A horizontal shaft turns in two sealed ball bearings, 40 x 68 x 15 mm, one at each end of a cast barrel. Design the piece that closes one end and keeps the bearing in; the same piece must serve both ends.

Datum is the barrel's machined end face, 105 mm across. The bearing's outer ring lies 3 mm below it in a 68 mm bore. Four M5 threads, 12 mm deep, sit on a 40.5 mm radius at 45 degrees to the vertical. The shaft passes through at 40 mm diameter and swings up to 90 degrees. A hub that turns with it begins 22 mm outside the face.

Expect axial knocks of about 500 N. The bearing must not be squeezed. The bearings have their own seals, and the place is dry but dusty. We build 400 robots a year, so 800 pieces.

Everything here is round about one axis, so the cover is turned from 6061-T6 bar, and four holes finish it.

A lip of 67.9 mm enters the bore and centres the cover. It reaches 2.9 mm in, which leaves the bearing 0.1 mm of play instead of a clamp load. The bore is 61 mm, so the lip touches only the outer ring and stays clear of the inner ring and the shaft. No seal is needed, since the bearing has its own.

The flange is 94 mm across, inside the barrel's 105 mm face, and 6 mm thick. That depth takes the countersunk heads of the M5 screws, which are 3 mm deep, and keeps the outside flat with 16 mm of air to the turning hub. The 500 N knocks spread over four screws at 125 N each, which is little for M5.

The model, in CadQuery:

```python
"""Bearing cover."""

import cadquery as cq

LEAD = 0.5  # lead-in of seats and spigots
CLEAR = {3: 3.4, 4: 4.5, 5: 5.5, 6: 6.6, 8: 9, 10: 11}
BEARING = (40, 68, 15)  # 6008
COVER_D, COVER_T, COVER_LIP, COVER_SCREW_R = 94, 6, 3, 40.5
BEARING_PLAY = 0.1

lip, end = BEARING[1] - 0.1, BEARING_PLAY - COVER_LIP

cover = (
    cq.Workplane("XY")
    .circle(COVER_D / 2)
    .extrude(COVER_T)
    .faces("<Z")
    .workplane()
    .circle(lip / 2)
    .extrude(-end)
    .faces("<Z")
    .edges()
    .chamfer(LEAD)
    .faces(">Z")
    .workplane(origin=(0, 0, COVER_T))
    .hole(61)
    .faces(">Z")
    .edges()
    .chamfer(1)
    .faces(">Z")
    .workplane(origin=(0, 0, COVER_T))
    .polarArray(COVER_SCREW_R, 45, 360, 4)
    .cskHole(CLEAR[5], 2.24 * 5 + 0.2, 90)
)

result = cover
```
